- One side of a slider that carries a calf shell up and down a strut; two sides make a slider.
- Datum: the shell's pivot axis, a 4 mm pin across the strut, 8 mm in front of the strut's front face.
- Strut: anodised aluminium, 25 mm wide. Each flank has a groove 4 mm wide and 1.5 mm deep, its centre 13 mm behind the datum.
- Travel is 100 mm. The grooves end 21 mm beyond the pin's axis at both ends of travel, and must stop the slider there.
- Shell's block: 25 mm wide, with a 5.5 mm radius round the pin. It tilts about 30° between the two sides.
- Room: a pin head on the strut's flank begins 19.5 mm behind the datum.
- Load: about 13 N along the strut, plus knocks. It runs dry, in dust and sweat.
- 8,000 a year.

It slides dry on anodised aluminium at every step, so I choose acetal. At 8,000 a year a mould is the cheap way, and one shape serves both sides if each half mates with its own copy.

Two shoes, 12 mm long and 30 mm apart, run in the groove with 0.3 mm of play. Their outer ends lie 21 mm from the pin, so they meet the groove's ends and stop the travel. The plate is 46 mm long and 3 mm thick, and reaches 18 mm behind the pin, 1.5 mm short of the pin head on the strut.

Two 7 mm posts cross in front of the strut and hold the sides 25.4 mm apart, which leaves the shell's block 0.2 mm on each face. One post ends in a spigot with a screw pilot, the other in a recess with a clearance hole. Turned round, the second half fits the first, and two 3 × 25 mm thread-forming screws close them. Everything but the outer face's details is on one side, for a straight pull.

CAD program (OpenSCAD, mm):

```openscad
// Slider cheek. Half of the slider. Its screw passes through one post, into the pilot of the other half.

$fn = 96;
eps = 0.01;

SLIDER_OFFSET = -8;
LEAD_IN = 0.3;
DRAFT = 1;
RIB_DRAFT = 0.6;
ROOT_R = 0.6;
CALF_PIN_D = 4;
MOULD_PLAY = 0.2;  // on each face of a moulded piece, and on the diameter of a moulded eye
PILOT_D = 2.4;
CLEAR_D = 3.4;
SUNK_HEAD_D = 5.6;
LONG_SCREW = 25;
HEAD_SINK = 0.1;
TIP_ROOM = 0.6;
RAIL_GROOVE = 5;
RAIL_GROOVE_W = 4;
RAIL_GROOVE_DEPTH = 1.5;
SLIDER_LENGTH = 46;
SLIDER_INSIDE = 25.4;
CHEEK_T = 3;
CHEEK_Z = [-6, 18];
CHEEK_EDGE_R = 0.8;
SHOE_X = 15;
SHOE_LENGTH = 12;
SHOE_PLAY = 0.3;
// two like halves meet on posts, a spigot in a recess
POST_AT = [15.5, 3.7];
POST_D = 7;
POST_SPIGOT = [4.6, 1];
SPIGOT_DRAFT = 15;
POST_CORE = [3.5, 4.3];
CHEEK_RECESSES = [[[-18.5, 13], [-11.5, 13], 4], [[-5, 10], [5, 10], 7], [[11.5, 13], [18.5, 13], 4]];
CHEEK_RECESS_DEPTH = 1;

SHOE_Z = RAIL_GROOVE - SLIDER_OFFSET;
SLIDER_W = SLIDER_INSIDE + 2 * CHEEK_T;
EYE_D = CALF_PIN_D + MOULD_PLAY;

x = POST_AT[0];
z = POST_AT[1];
reach = SLIDER_INSIDE / 2;
end = SLIDER_LENGTH / 2;
profile = [[-end, -2, 4], [0, CHEEK_Z[0], 40], [end, -2, 4], [end, CHEEK_Z[1], 5], [-end, CHEEK_Z[1], 5]];

function polar(r, angle, about = [0, 0]) = about + r * [cos(angle), sin(angle)];
function unit(v) = v / norm(v);
function xy(p) = [p[0], p[1]];
function opening(depth, draft = RIB_DRAFT) = depth * tan(draft);

// The arc that rounds corner b, on an anticlockwise way from a to c.
function corner(a, b, c, r, steps = 24) =
    let (u = unit(b - a), v = unit(c - b), turn = acos(u * v),
         centre = b + unit(v - u) * r / cos(turn / 2),
         start = atan2(u[1], u[0]) - 90)
    [for (k = [0:steps]) polar(r, start + turn * k / steps, centre)];

// Rounded corners [x, y, r], anticlockwise.
module outline(points) {
    n = len(points);
    polygon([for (k = [0:n - 1])
        each corner(xy(points[(k + n - 1) % n]), xy(points[k]), xy(points[(k + 1) % n]), points[k][2])]);
}

module slot(a, b, width) {
    hull()
        for (p = [a, b])
            translate(p) circle(d = width);
}

// The place of a round part whose axis runs across the leg.
module across(x, z, y = 0, toward = 1) {
    translate([x, y, z]) rotate([-90 * toward, 0, 0]) children();
}

// A profile in x and z, extruded toward -y.
module side(y = 0) {
    translate([0, y, 0]) rotate([90, 0, 0]) children();
}

// The plate, with drafted walls and a rounded outer edge.
module plate() {
    r = CHEEK_EDGE_R;
    middle = [opening(CHEEK_T - r, DRAFT) + r / cos(DRAFT), CHEEK_T - r];
    steps = 16;
    // [inset, height]
    layers = [[0, 0], for (k = [0:steps])
        polar(r, 180 - DRAFT - (90 - DRAFT) * k / steps, middle)];
    side() hull()
        for (layer = layers)
            translate([0, 0, max(0, layer[1] - eps)])
                linear_extrude(eps) offset(delta = -layer[0]) outline(profile);
}

// A drafted post with a fillet at its root.
module post() {
    r = POST_D / 2;
    middle = [r - opening(ROOT_R) + ROOT_R / cos(RIB_DRAFT), ROOT_R];
    steps = 16;
    rotate_extrude()
        polygon([
            [0, -eps], [middle[0], -eps],
            for (k = [0:steps]) polar(ROOT_R, 270 - (90 - RIB_DRAFT) * k / steps, middle),
            [r - opening(reach), reach], [0, reach]
        ]);
}

module spigot() {
    r = POST_SPIGOT[0] / 2;
    translate([0, 0, -eps])
        cylinder(h = POST_SPIGOT[1] + eps,
                 r1 = r + opening(eps, SPIGOT_DRAFT),
                 r2 = r - opening(POST_SPIGOT[1], SPIGOT_DRAFT));
}

// The room of a hole across a link, with a lead-in at both faces.
module cross_hole(d, width, lead = LEAD_IN) {
    half = width / 2;
    r = d / 2;
    rotate_extrude()
        polygon([
            [0, -half - eps], [r + lead, -half - eps], [r + lead, -half], [r, lead - half],
            [r, half - lead], [r + lead, half], [r + lead, half + eps], [0, half + eps]
        ]);
}

// The room for a countersunk screw, from a little above its head down to a depth.
module sunk_hole(depth, draft = 0) {
    r = CLEAR_D / 2;
    rim = SUNK_HEAD_D / 2;
    rotate_extrude()
        polygon([[0, -depth], [r - opening(depth, draft), -depth], [r, r - rim], [rim + 1, 1], [0, 1]]);
}

// The room of a moulded blind hole, which has its size half way down.
module cored_hole(d, depth) {
    translate([0, 0, -depth])
        cylinder(h = depth + eps, d1 = d - opening(depth), d2 = d + opening(depth));
}

module cheek() {
    shoe_w = RAIL_GROOVE_W - SHOE_PLAY;
    shoe_half = (SHOE_LENGTH - shoe_w) / 2;
    difference() {
        union() {
            plate();
            for (way = [-1, 1]) {
                side(RAIL_GROOVE_DEPTH) linear_extrude(RAIL_GROOVE_DEPTH + eps)
                    slot([way * SHOE_X - shoe_half, SHOE_Z], [way * SHOE_X + shoe_half, SHOE_Z], shoe_w);
                across(way * x, z) post();
            }
            across(x, z, reach) spigot();
        }
        across(-x, z, reach - POST_SPIGOT[1] - MOULD_PLAY)
            cylinder(h = POST_SPIGOT[1] + MOULD_PLAY + eps, d = POST_SPIGOT[0] + MOULD_PLAY);
        across(x, z, reach + POST_SPIGOT[1])
            cored_hole(PILOT_D, POST_SPIGOT[1] + HEAD_SINK + LONG_SCREW + TIP_ROOM - SLIDER_W / 2);
        across(x, z, -CHEEK_T, -1) cored_hole(POST_CORE[0], POST_CORE[1]);
        for (recess = CHEEK_RECESSES)
            side(CHEEK_RECESS_DEPTH - CHEEK_T) linear_extrude(CHEEK_RECESS_DEPTH + eps)
                slot(recess[0], recess[1], recess[2]);
        across(-x, z, HEAD_SINK - CHEEK_T, -1) sunk_hole(SLIDER_W / 2, RIB_DRAFT);
        across(0, 0, -CHEEK_T / 2) cross_hole(EYE_D, CHEEK_T);
    }
}

cheek();
```
